This is the visible back of a small folding quadcopter. It covers the hull's deck and includes the power button.

Datum: ground under the craft's middle; y rearward, z up.

- The outer skin is flush with the hull: crown at z = 52.5 at y = -33, 52.3 at y = 12, 50.5 at y = 46.
- Its lower edge follows the hull's sill: z = 46.8 at y = -59.5, 48.8 at -44, 46.1 at -16.6, 49.6 from -9.6 to 14, 47.5 at 46.
- A nose lid ends at y = -59.6. At the tail, a raised wedge of the hull is 12.5 mm wide at y = 52.95 and widens rearward.
- Six wells, 3.9 mm across at their floor, z = 44.1: (±9.5, -48.5), (±12, -8), (±9.5, 29.5). 1.7 mm screws come up through them to z = 50.
- A switch key's tip stands at (0, -33.4), z = 51.35. A finger must push it down 0.35 mm.
- A sensor plug, 14.9 × 8.5 mm, passes at (0, 1.3), with a hook 5 mm wide reaching forward to y = -3.7.
- 100,000 a year.

The part is a thin visible skin with a moving button, so I mould it in ABS. A polished cavity gives the gloss, and every opening runs in the direction of draw.

The wall is 1.2 mm. The button is part of it: a 0.6 mm slot runs round a 10.6 mm circle and leaves a neck 5 mm wide at the rear. The key's tip lies near the front of this tongue, 8 to 9 mm from the neck, so a small bend there gives the 0.35 mm. Round the button the wall drops to 1.1 mm to make bending easier. A power symbol is sunk 0.15 mm.

Six bosses reach down to z = 44.1 and stand on the wells' floors. They taper to 3.4 mm, which leaves about 0.25 mm a side. Their cored holes run to z = 50.5, just past the screw tips.

The plug's opening is 15.06 × 8.66 mm, about 0.1 mm clear a side, with a keyway in front for the hook. The tail is cut into two ears beside the hull's wedge.

The part in CadQuery (millimetres):

```python
"""Canopy. The white back, with the power button's tongue and the obstacle sensor's socket."""

import math
import cadquery as cq

WALL, THIN = 1.2, 1.1  # shells; small housings and ribs
PIN_DRAFT = 0.6
BIG_PILOT = 1.3
BIG_BOSS = 3.6
SEAM_Z = 38.0
NOSE_Y = -59.5
JOINT_GAP = 0.1
HULL = [
    (-61.0, 26.1, 15.8, 49.2, 50.1, 0.80, 0.10, 23.4),
    (-53.0, 27.8, 14.4, 50.8, 51.6, 0.92, 0.02, 24.3),
    (-45.0, 28.3, 14.0, 51.4, 52.3, 0.96, 0.00, 24.6),
    (-33.0, 28.0, 16.0, 51.2, 52.5, 0.90, 0.02, 24.4),
    (-21.0, 26.8, 20.0, 50.1, 52.5, 0.76, 0.20, 23.8),
    (-12.0, 26.0, 20.5, 49.8, 52.4, 0.66, 0.26, 23.2),
    (12.0, 27.0, 20.5, 49.8, 52.3, 0.66, 0.26, 24.2),
    (32.0, 28.0, 20.5, 49.4, 51.6, 0.70, 0.22, 25.0),
    (46.0, 28.0, 20.5, 48.4, 50.5, 0.70, 0.22, 25.0),
    (62.0, 28.0, 20.5, 46.0, 47.8, 0.70, 0.18, 25.0),
]
WAIST = [
    (-20.0, 24.2, 20.0, 44.8, 18.9, 45.5, 15.7, 22.4),
    (-9.0, 23.3, 20.0, 44.8, 18.9, 45.5, 15.7, 21.4),
    (6.0, 22.6, 20.6, 44.6, 18.3, 45.7, 15.7, 20.4),
    (20.0, 23.4, 21.8, 44.5, 17.7, 46.2, 15.9, 21.0),
    (31.0, 24.8, 23.5, 44.6, 17.5, 47.2, 16.1, 22.2),
    (40.0, 23.2, 22.1, 44.6, 17.6, 47.0, 16.3, 20.6),
    (48.0, 21.0, 20.2, 44.4, 17.9, 46.2, 16.4, 18.4),
    (54.0, 18.8, 18.0, 42.8, 16.2, 44.2, 14.4, 16.7),
    (62.5, 14.9, 14.3, 40.0, 12.8, 41.2, 10.6, 14.2),
]
WAIST_TOP_Z = 50.8
STEP_AT, STEP_ANGLE = (26.5, -16.3), 37  # the slanted face between the wide front and the waist
SILL_FRONT = [(-73.0, 43.3), (-66.0, 45.1), (-59.5, 46.8), (-52.0, 48.2), (-44.0, 48.8), (-34.0, 48.3), (-25.0, 47.2), (-16.6, 46.1)]
SILL_FLAT_Y = -9.6
SILL_REAR = [(14.0, 49.6), (32.0, 48.9), (46.0, 47.5), (52.0, 46.2), (63.0, 42.2)]
TAIL_ARC = [(-19.0, 47.3), (0.0, 51.2), (19.0, 47.3)]  # the step down to the canopy's two ears
EAR_Z = 47.9
EAR_SLOPE = 19
EARS = [(6.4, 52.8), (12.9, 59.0), (19.5, 47.0)]
BUTTON_Y, BUTTON_D, BUTTON_SLOT, BUTTON_NECK = -29.4, 10.6, 0.6, 5.0
SYMBOL_D, SYMBOL_GROOVE, SYMBOL_DEPTH, SYMBOL_GAP = 5.4, 0.5, 0.15, 3.0  # the power symbol, moulded into the button
PLUG_W, PLUG_L, PLUG_Y = 15.0, 8.6, 1.3  # the obstacle sensor's oblong plug
HOOK_W = 5.0
HOOK_BARB = 0.6
BUTTON_T = 1.1
BOARD_T = 1.0
MAIN_Z = 42.0
MAIN_SCREWS = [(s * x, y) for s in (-1, 1) for x, y in ((9.5, -48.5), (12.0, -8.0), (9.5, 29.5))]
PLUG_FRONT_Y = PLUG_Y - PLUG_L / 2


def slope(angle):
    return math.tan(math.radians(angle))


def block(x0, x1, y0, y1, z0, z1):
    return cq.Workplane().box(x1 - x0, y1 - y0, z1 - z0, centered=False).translate((x0, y0, z0))


def prism(points, z0, z1):
    return cq.Workplane(origin=(0, 0, z0)).polyline(points).close().extrude(z1 - z0)


def pins(spots, d, z0, z1, draft=PIN_DRAFT):
    """Bosses or core pins, d across at z0, which narrow toward z1."""
    length, way = abs(z1 - z0), cq.Vector(0, 0, math.copysign(1, z1 - z0))
    cones = [cq.Solid.makeCone(d / 2, d / 2 - length * slope(draft), length, cq.Vector(x, y, z0), way) for x, y in spots]
    return cq.Workplane(obj=cq.Compound.makeCompound(cones))


def eased(rows, count):
    """Rows at even steps, on curves that pass through the given ones without overshoot."""
    steps = [math.hypot(b[0] - a[0], b[1] - a[1]) for a, b in zip(rows, rows[1:])]
    rates = [[(v - u) / h for u, v in zip(a, b)] for a, b, h in zip(rows, rows[1:], steps)]
    slopes = [rates[0], *([2 * p * q / (p + q) if p * q > 0 else 0 for p, q in zip(a, b)] for a, b in zip(rates, rates[1:])), rates[-1]]
    out = []
    for i in range(count):
        s, k = i * sum(steps) / (count - 1), 0
        while k < len(steps) - 1 and s > steps[k]:
            s, k = s - steps[k], k + 1
        t, h = s / steps[k], steps[k]
        out.append([(1 + 2 * t) * (1 - t) ** 2 * a + t * (1 - t) ** 2 * h * p + t * t * (3 - 2 * t) * b + t * t * (t - 1) * h * q
                    for a, b, p, q in zip(rows[k], rows[k + 1], slopes[k], slopes[k + 1])])
    return out


def section(y, *runs):
    """A closed wire across y, of lines and Bezier curves with points (x, z)."""
    runs = [[cq.Vector(x, y, z) for x, z in run] for run in runs]
    return cq.Wire.assembleEdges([cq.Edge.makeLine(*run) if len(run) == 2 else cq.Edge.makeBezier(run) for run in runs])


def flipped(run):
    return [(-x, z) for x, z in reversed(run)]


def back_curves(half, crease_x, crease_z, crown, full, fall, inset, base):
    """Side, top and other side above the seam."""
    half, crease_x, crease_z, crown = half - inset, crease_x * (1 - inset / half), crease_z - inset, crown - inset
    rise, run = crease_z - SEAM_Z, half - crease_x
    lean = min(0.05, 0.3 * run / rise)
    side = [
        (half + lean * (SEAM_Z - base), base), (half - lean * full * rise, SEAM_Z + full * rise * 0.96),
        (crease_x + full * run, crease_z - full * run * fall), (crease_x, crease_z),
    ]
    return side, [(crease_x, crease_z), (0, 2 * crown - crease_z), (-crease_x, crease_z)], flipped(side)


def waist_cut(inset):
    """What the waist takes from one side of the hull, above the seam."""
    wires = []
    for y, half, x1, z1, x2, z2, x3, _ in eased(WAIST, 17):
        lean = (half - x1) / (z1 - SEAM_Z)
        top = x3 - (x2 - x3) * 4 / (WAIST_TOP_Z - z2)
        corners = [
            (half + 4 * lean - inset * 1.05, SEAM_Z - 4), (x1 - inset * 0.8, z1 - inset * 0.75), (x2 - inset * 0.8, z2 - inset * 0.75),
            (top - inset * 1.15, WAIST_TOP_Z + 4), (36, WAIST_TOP_Z + 4), (36, SEAM_Z - 4),
        ]
        wires.append(section(y, *zip(corners, corners[1:] + corners[:1])))
    step = (
        block(-40, 40, -40, -inset, -30, 30)
        .rotate((0, 0, 0), (1, 0, 0), 2)
        .rotate((0, 0, 0), (0, 0, 1), -STEP_ANGLE)
        .translate((*STEP_AT, SEAM_Z))
    )
    return cq.Workplane(obj=cq.Solid.makeLoft(wires)).cut(step)


def back(inset):
    """The hull above the seam, and a little past it."""
    wires = []
    for y, *row, _ in eased(HULL, 21):
        curves = back_curves(*row, inset, SEAM_Z - 1 - inset)
        wires.append(section(y, *curves, [curves[2][-1], curves[0][0]]))
    waist = waist_cut(inset)
    return cq.Workplane(obj=cq.Solid.makeLoft(wires)).cut(waist).cut(waist.mirror("YZ"))


def under_sill():
    """All that lies under the canopy's sill."""
    return (
        cq.Workplane("YZ", origin=(-60, 0, 0))
        .spline(SILL_FRONT)
        .lineTo(SILL_FLAT_Y, SILL_REAR[0][1])
        .lineTo(*SILL_REAR[0])
        .spline(SILL_REAR)
        .lineTo(SILL_REAR[-1][0], 20)
        .lineTo(SILL_FRONT[0][0], 20)
        .close()
        .extrude(120)
    )


def over_ears():
    """All that lies above the slope of the tail."""
    return block(-30, 30, -10, 20, 0, 12).rotate((0, 0, 0), (1, 0, 0), -EAR_SLOPE).translate((0, TAIL_ARC[1][1], EAR_Z))


def tail_notch():
    """The wedge between the canopy's ears."""
    (x0, y0), (x1, y1) = EARS[:2]
    x2, y2 = x1 + 2, y1 + 2 * (y1 - y0) / (x1 - x0)
    return prism([(x0, y0), (x2, y2), (-x2, y2), (-x0, y0)], 40, 55)


MAIN_TOP = MAIN_Z + BOARD_T


def canopy_plan():
    """What is cut from the canopy's tail to leave its two ears."""
    (x1, y1), (x2, y2) = EARS[1:]
    corner = prism([(x1 - 1, y1 + (y1 - y2) / (x2 - x1)), (x2, y2), (30, y2), (30, 70), (x1 - 1, 70)], 40, 55)
    return [tail_notch(), corner, corner.mirror("YZ"), block(-30, 30, y1 - 0.3, 70, 40, 55)]


def behind_step(ahead=0.0):
    """All that lies behind the step in the canopy's tail."""
    start, middle, end = [(x, y - ahead) for x, y in TAIL_ARC]
    return (
        cq.Workplane(origin=(0, 0, 30))
        .moveTo(*start)
        .threePointArc(middle, end)
        .lineTo(30, end[1])
        .lineTo(30, 70)
        .lineTo(-30, 70)
        .lineTo(-30, start[1])
        .close()
        .extrude(25)
    )


def canopy_room(inset):
    return back(inset).cut(behind_step(inset * 1.1))


def button_slot():
    ring = cq.Workplane(origin=(0, BUTTON_Y, 49)).circle(BUTTON_D / 2).circle(BUTTON_D / 2 - BUTTON_SLOT).extrude(5)
    return ring.cut(block(-BUTTON_NECK / 2, BUTTON_NECK / 2, BUTTON_Y, BUTTON_Y + BUTTON_D, 40, 60))


def power_symbol():
    """An open ring and a bar."""
    ring = cq.Workplane(origin=(0, BUTTON_Y, 49)).circle(SYMBOL_D / 2).circle(SYMBOL_D / 2 - SYMBOL_GROOVE).extrude(5)
    gap = block(-SYMBOL_GAP / 2, SYMBOL_GAP / 2, BUTTON_Y - SYMBOL_D, BUTTON_Y, 40, 60)
    bar = block(-SYMBOL_GROOVE / 2, SYMBOL_GROOVE / 2, BUTTON_Y - SYMBOL_D / 2 - 0.7, BUTTON_Y, 49, 54)
    return ring.cut(gap).union(bar).cut(back(SYMBOL_DEPTH))


def plug_hole(gap=0.03):
    """With a keyway for the plug's hook."""
    keyway = block(-HOOK_W / 2 - 0.3, HOOK_W / 2 + 0.3, PLUG_FRONT_Y - HOOK_BARB - 0.4, PLUG_Y, 48, 54)
    return (
        cq.Workplane(origin=(0, PLUG_Y, 48))
        .rect(PLUG_W + 2 * gap, PLUG_L + 2 * gap)
        .extrude(6)
        .edges("|Z")
        .fillet(1 + gap)
        .union(keyway)
    )


canopy = back(0).intersect(block(-40, 40, NOSE_Y + JOINT_GAP, 70, 40, 60))
canopy = canopy.cut(under_sill()).cut(canopy_room(WALL))
for tool in [behind_step().intersect(over_ears()), *canopy_plan()]:
    canopy = canopy.cut(tool)

# The wall is thinner under the button and round its neck, so that the tongue bends easily
thinned = cq.Workplane(origin=(0, BUTTON_Y + 2, 49)).circle((BUTTON_D + 6) / 2).extrude(5).intersect(back(BUTTON_T))
canopy = canopy.cut(thinned).cut(button_slot()).cut(power_symbol()).cut(plug_hole())

# Bosses for the main board's screws
canopy = canopy.union(pins(MAIN_SCREWS, BIG_BOSS, 53, MAIN_TOP + THIN).intersect(back(WALL / 2)))

# Cored holes for thread-forming screws, BIG_PILOT across at half depth, with a chamfer at the mouth
pilot_z0, pilot_z1 = MAIN_TOP + THIN, MAIN_TOP + 7.5
mouth = BIG_PILOT + (pilot_z1 - pilot_z0) * slope(PIN_DRAFT)
canopy = canopy.cut(pins(MAIN_SCREWS, mouth, pilot_z0, pilot_z1))
canopy = canopy.cut(pins(MAIN_SCREWS, mouth + 2 * 0.2, pilot_z0, pilot_z0 + 0.4, 45))

result = canopy
```
